Along the back of each cart shelf runs a raised edge that stops a wafer pod from going over. It stands on a rail 30 mm wide, between two corner posts 680 mm apart. Taking the rail's top as zero, a seated pod's base is 27 mm up and its back is 11 mm in front of the rail's inner face; that gap is needed for setting the pod down. A pod that slips may push against the edge with 100 N. Surfaces are wiped with isopropanol, and no hollow may be left open. The yearly quantity is 400.

With the pod's base 27 mm up, a 30 mm edge would overlap it by only 3 mm. I take stock rectangular tube 40 high, which overlaps by 13. It is 30 wide like the rail, so the faces line up and none of the 11 mm gap is lost.

The material is 304 with a 1.5 mm wall, sawn to 680 mm so that both open ends butt against the posts and are welded shut. Taken as a beam between the posts alone, 100 N at the middle gives 17 N·m on about 1,950 mm³, or 9 MPa. The weld to the rail below lowers that further.

A folded sheet edge would be lighter but would leave a raw edge or a hem that holds liquid. The tube needs two square cuts and deburring.

CAD program (OpenSCAD, mm):

```openscad
// Back rim, along x, with z up. The origin is at the tube's middle, so the rail's top is at z = -20.

$fn = 96;

LENGTH = 740;
TUBE = 30;
CORNER = 2;
WALL = 1.5;
BACK_RIM_H = 40;
BAY_L = LENGTH - 2 * TUBE;
eps = 0.01;

module rounded_rectangle(width, height, radius) {
    offset(r = radius)
        square([width - 2 * radius, height - 2 * radius], center = true);
}

module tube(length, height) {
    rotate([90, 0, 90])
        difference() {
            linear_extrude(height = length, center = true)
                rounded_rectangle(TUBE, height, CORNER);
            linear_extrude(height = length + 2 * eps, center = true)
                rounded_rectangle(TUBE - 2 * WALL, height - 2 * WALL, CORNER - WALL);
        }
}

tube(BAY_L, BACK_RIM_H);
```
